- Upper piston of an air cylinder, bore 23.00 mm, 6.2 bar from below. It takes the closing springs' load and passes it to a stem.
- Datum: fixed wall below it. Heights are for the raised position; it then drops 0.54 mm and must not touch the wall.
- Stem: 4.42 mm, end at 2.34 mm with a 0.2 mm chamfer, drilled 1.3 mm. A 1 mm cross hole at 0.94 mm must feed the space under the piston.
- Cap: stop face at 12.40 mm. A spigot of 4.42 mm hangs from it to 7.90 mm and brings the air; its seal, centred at 9.70 mm, needs a 4.5 mm bore.
- Springs: outer 22.2 / 17.8 mm across, lower end at 4.44 mm, 151 N; inner 16.6 / 13.0 mm, at 5.24 mm, 108 N. Both need centring.
- O-ring: 20 × 1.5 mm.
- 5,000 a year.

One turned piece of 6061-T6 does five jobs, so its heights follow from its neighbours. The disc is 22.92 mm across and 3.6 mm thick, and its underside stands 0.84 mm above the wall when raised. That leaves 0.3 mm when it drops.

The groove, with a 20.4 mm floor, squeezes the O-ring by 13%. The outer spring rests on the disc round a 17.4 mm pilot. This pilot's top, 0.8 mm higher, carries the inner spring round a 12.6 mm one.

A 9 mm hub rises to the cap and stops the stroke. Its 4.5 mm socket is 6 mm deep, so the spigot's end stays 1.5 mm clear of the bottom and its seal always runs on the straight part.

Air continues through a 1.3 mm hole into the stem. An 8 mm hollow, 1.5 mm deep, surrounds the stem's end and leaves the cross hole open. The stem's end face carries 259 / 11.4 = 23 MPa.

The model, in FreeCAD:

```python
"""Upper piston. Its underside is at z = 0, which is 0.84 mm above the wall when raised."""

import FreeCAD as App
import Part
from FreeCAD import Vector

EDGE = 0.2
SEAL_LEAD = 0.7
STROKE = 0.54
PLAY = 0.08
HOUSING_Z = 41.8
HOUSING_H = 40.7
STEP_Z = 15.7
UPPER_BORE = 23
ROD_BORE, ROD_MOUTH = 4.5, 5.3
SPRING_PILOT = 12.6
CAP_BOSS_L = 9
DISC_H = 3.6
AIR_GAP = 0.3
AIR_D = 1.3
HOLLOW_D, HOLLOW_H, HUB_D, SPRING_PILOT_H, SOCKET_DEPTH = 8, 1.5, 9, 1.5, 6
BIG_GLAND = 1.3
BIG_GROOVE = 2
OUTER_PILOT, OUTER_PILOT_H = 17.4, 0.8  # centres the outer spring and carries the inner one
DIVIDER_Z = HOUSING_Z + STEP_Z
UPPER_Z = DIVIDER_Z + DISC_H + AIR_GAP + STROKE
CAP_Z = HOUSING_Z + HOUSING_H
HUB_H = CAP_Z - CAP_BOSS_L - UPPER_Z


def half_section(*corners):
    """The half section of a round feature about z, from corners (diameter, height)."""
    points = [Vector(d / 2, 0, z) for d, z in corners]
    return Part.Face(Part.makePolygon(points + points[:1]))


def ring_section(bore, d, z, h):
    return half_section((bore, z), (d, z), (d, z + h), (bore, z + h))


def big_groove(bore):
    return ring_section(bore - 2 * BIG_GLAND, bore, (DISC_H - BIG_GROOVE) / 2, BIG_GROOVE)


def rims(piece, *corners):
    """The round edges about z at the corners (diameter, height)."""
    return [edge for edge in piece.Edges if isinstance(edge.Curve, Part.Circle) for d, z in corners
            if abs(2 * edge.Curve.Radius - d) < 1e-3 and (edge.Curve.Center - Vector(0, 0, z)).Length < 1e-3]


d, step = UPPER_BORE - PLAY, DISC_H + OUTER_PILOT_H
pilot_top = step + SPRING_PILOT_H
piston = half_section(
    (AIR_D, HOLLOW_H), (HOLLOW_D, HOLLOW_H), (HOLLOW_D, 0), (d, 0), (d, DISC_H), (OUTER_PILOT, DISC_H),
    (OUTER_PILOT, step), (SPRING_PILOT, step), (SPRING_PILOT, pilot_top), (HUB_D, pilot_top), (HUB_D, HUB_H),
    (ROD_MOUTH, HUB_H), (ROD_BORE, HUB_H - SEAL_LEAD), (ROD_BORE, HUB_H - SOCKET_DEPTH),
    (AIR_D, HUB_H - SOCKET_DEPTH)).revolve(Vector(0, 0, 0), Vector(0, 0, 1), 360)
piston = piston.cut(big_groove(UPPER_BORE).revolve(Vector(0, 0, 0), Vector(0, 0, 1), 360))
piston = piston.makeChamfer(EDGE, rims(
    piston, (d, 0), (d, DISC_H), (OUTER_PILOT, step), (SPRING_PILOT, pilot_top), (HUB_D, HUB_H)))

result = piston
Part.show(result)
```
